Between the two end shields of a servo motor, 58 mm apart, this housing holds a laminated steel stack 82.1 mm across, which lies from z = 2 to z = 55 behind the front joint, has a 4 mm notch at 270° to set its angle, and reacts 10.5 Nm at up to 125 °C and briefly more. The shields enter it with spigots 1.8 mm long, 81.02 mm across in front and 82.02 mm behind, press O-rings of 84 mm mean diameter on its end faces, each have a 3 mm dowel standing 2.5 mm out at radius 46.5 mm, 250°, and are drawn together by four M5 screws through it at radius 48 mm, 30, 120, 210 and 300°. The frame is 96 mm square, but M6 bolts with 12 mm washers must pass along its corners, 50 mm from the axis at 45°; 30,000 a year.

Everything outside the bore runs straight from end to end, so the shell is a 6063-T6 extrusion, sawn and then bored. Corner channels of 7 mm radius let the bolts pass and leave a 2.9 mm wall to the 82 mm bore. The four screw passages come free with the profile. Four more, mirrored, keep the walls even.

The shell is heated and shrunk onto the stack with 0.1 mm of interference, which opens its ends by 0.05 mm for the spigots. Aluminium grows faster than steel, by 11.5 × 10⁻⁶ × 82 mm a degree, so the grip is gone after about 106 K. Two grooves 8 mm wide and 0.1 mm deep therefore hold bonding compound, which carries the torque beyond that.

At the front the bore steps down to 81 mm for 2 mm, as the stack's stop. A hole from below, at mid-stack, takes a 4 mm pin for the notch. Slip holes of 3.3 mm receive the dowels.

CAD program (build123d, mm):

```python
"""Stator shell. An extrusion. The stack is shrunk in against the step in its bore, and bonded, so that it holds when the shell is hot. The front joint lies at z = 40, and the rear is toward +Z."""

from math import cos, radians, sin
from build123d import *

FRAME = 96
HALF = FRAME / 2
LAND = 29  # half the width of a side, between two corner channels
CHANNEL_R = 7
EDGE_R = 1.5
LEAD = 0.5  # lead-in chamfers
GLUE_DEPTH, GLUE_RAMP = 0.1, 1.5  # grooves that keep the retaining compound, good to 180 C, in a shrunk seat
SCREW_R = 48  # circle of the tie screws and of the four mirrored passages
FLANGE_SCREW_ANGLE, TIE_ANGLE = 60, 30
CLEAR = {3: 3.4, 4: 4.5, 5: 5.5, 6: 6.6}
SHELL_Z, REAR_Z = 40, 98
FRONT_SPIGOT_D = 81
SPIGOT_D = 82
DOWEL_R = 46.5
DOWEL_ANGLE = 250
DOWEL_TIGHT, DOWEL_SLIP_D, DOWEL_SLIP_DEPTH = 0.02, 3.3, 3
ACTIVE = 53  # stacked to height within one sheet, 1.2 clear of the rear spigot
ACTIVE_Z = SHELL_Z + 2
STATOR_Z = ACTIVE_Z + ACTIVE / 2
SHELL_GLUE_W = 8
SHELL_GLUE_PITCH = 32
KEY_D, KEY_R = 4, 39.7  # pin from below, which clocks the stack by its notch


def polar(r, angle):
    return r * cos(radians(angle)), r * sin(radians(angle))


def circle_of(r, count, start=0):
    return [polar(r, start + k * 360 / count) for k in range(count)]


def level(z):
    return Plane.XY.offset(z)


def rounded(corners):
    """A face from (x, y, corner radius) points."""
    with BuildSketch() as face:
        Polygon(*[(x, y) for x, y, _ in corners], align=None)
        for radius in {r for _, _, r in corners if r}:
            fillet([face.vertices().sort_by_distance((x, y, 0))[0] for x, y, r in corners if r == radius], radius)
    return face.sketch


def half_section(points):
    """A face of (radius, z) points, to revolve about the axis; a third value rounds that corner."""
    with BuildSketch(Plane.XZ) as face:
        add(rounded([(*point, 0)[:3] for point in points]))
    return face.sketch


def body_outline(edge_r=EDGE_R, inset=0):
    """The square section with a channel at each corner for the mounting bolts."""
    with BuildSketch() as outline:
        Rectangle(FRAME - 2 * inset, 2 * (LAND - inset))
        Rectangle(2 * (LAND - inset), FRAME - 2 * inset)
        fillet([v for v in outline.vertices() if max(abs(v.X), abs(v.Y)) < LAND + 1], CHANNEL_R + inset)
        if edge_r:
            fillet([v for v in outline.vertices() if max(abs(v.X), abs(v.Y)) > HALF - 1], edge_r)
    return outline.sketch


def glue_groove(r, z, width):
    """A shallow groove about z in a bore of radius r, as (radius, z) from the back forward."""
    return [(r, z + width / 2 + GLUE_RAMP), (r + GLUE_DEPTH, z + width / 2), (r + GLUE_DEPTH, z - width / 2), (r, z - width / 2 - GLUE_RAMP)]


FLANGE_SCREWS = circle_of(SCREW_R, 4, FLANGE_SCREW_ANGLE)
TIE_SCREWS = circle_of(SCREW_R, 4, TIE_ANGLE)
DOWEL = polar(DOWEL_R, DOWEL_ANGLE)
SHELL_GLUE_Z = [STATOR_Z + side * SHELL_GLUE_PITCH / 2 for side in (1, -1)]
SHELL_BORE = [(SPIGOT_D / 2 + 0.3, REAR_Z), (SPIGOT_D / 2, REAR_Z - LEAD), *[p for z in SHELL_GLUE_Z for p in glue_groove(SPIGOT_D / 2, z, SHELL_GLUE_W)],
              (SPIGOT_D / 2, ACTIVE_Z), (FRONT_SPIGOT_D / 2, ACTIVE_Z), (FRONT_SPIGOT_D / 2, SHELL_Z + 0.3), (FRONT_SPIGOT_D / 2 + 0.3, SHELL_Z)]
KEY = Plane((0, -KEY_R, STATOR_Z), z_dir=(0, -1, 0))

with BuildPart() as shell:
    with BuildSketch(level(SHELL_Z)):
        add(body_outline())
        with Locations(TIE_SCREWS + FLANGE_SCREWS):  # the second four keep the walls even
            Circle(CLEAR[5] / 2, mode=Mode.SUBTRACT)
    extrude(amount=REAR_Z - SHELL_Z)
    revolve(half_section([(0, REAR_Z), *SHELL_BORE, (0, SHELL_Z)]), mode=Mode.SUBTRACT)
    with Locations([(*DOWEL, z) for z in (SHELL_Z, REAR_Z)]):
        Hole(DOWEL_SLIP_D / 2, DOWEL_SLIP_DEPTH)
    with Locations(KEY):
        Hole((KEY_D - DOWEL_TIGHT) / 2, HALF - KEY_R + 1)

result = shell.part
```
